Every breaker must carry its ratings on the front of its mechanism box, legible for the whole of its life outdoors. The place is a flat field of 130 x 80 mm on a hood of 1.5 mm stainless steel, which can be reached from both sides before the hood is fitted. Rain, sun and frost act on the plate, nothing loads it, and 2,000 a year are needed.

A printed film may peel in sun and frost, so I use a painted metal plate held by rivets. They go in while the back of the hood is still open.

Aluminium 5052 resists weather well. At 1 mm it stays flat between its rivets. The plate is 95 x 58 mm and leaves a margin all round in the 130 x 80 mm field.

Four 2.6 mm holes take 2.5 mm rivets, 4.5 mm in from each edge, so on 86 x 49 mm. That keeps the middle free for text and holds the corners down. The corners are rounded to 2 mm so that they do not catch a hand or a cloth.

A laser cuts outline and holes together, so a changed rating or size needs no new tool.

The model, in build123d:

```python
"""Rating label."""

from build123d import *

ORIGIN = (0, 0)
CUT = Mode.SUBTRACT
LABEL_T = 1
RATING_LABEL = (95, 58)
RIVET_D, RIVET_INSET = 2.5, 4.5


def circles(diameter, *places):
    with BuildSketch() as sketch:
        with Locations(*(places or [ORIGIN])):
            Circle(diameter / 2)
    return sketch.sketch


def rounded(width, height, radius):
    with BuildSketch() as sketch:
        RectangleRounded(width, height, radius)
    return sketch.sketch


def corners(width, height, centre=ORIGIN):
    return [(centre[0] + i * width / 2, centre[1] + j * height / 2) for i, j in ((-1, -1), (1, 1), (-1, 1), (1, -1))]


def rivet_places(size, centre=ORIGIN):
    return corners(size[0] - 2 * RIVET_INSET, size[1] - 2 * RIVET_INSET, centre)


size = RATING_LABEL
hole = RIVET_D + 0.1
places = rivet_places(RATING_LABEL)

with BuildPart() as plate:
    extrude(rounded(*size, 2), LABEL_T)
    extrude(circles(hole, *places), LABEL_T, mode=CUT)

result = plate.part
```
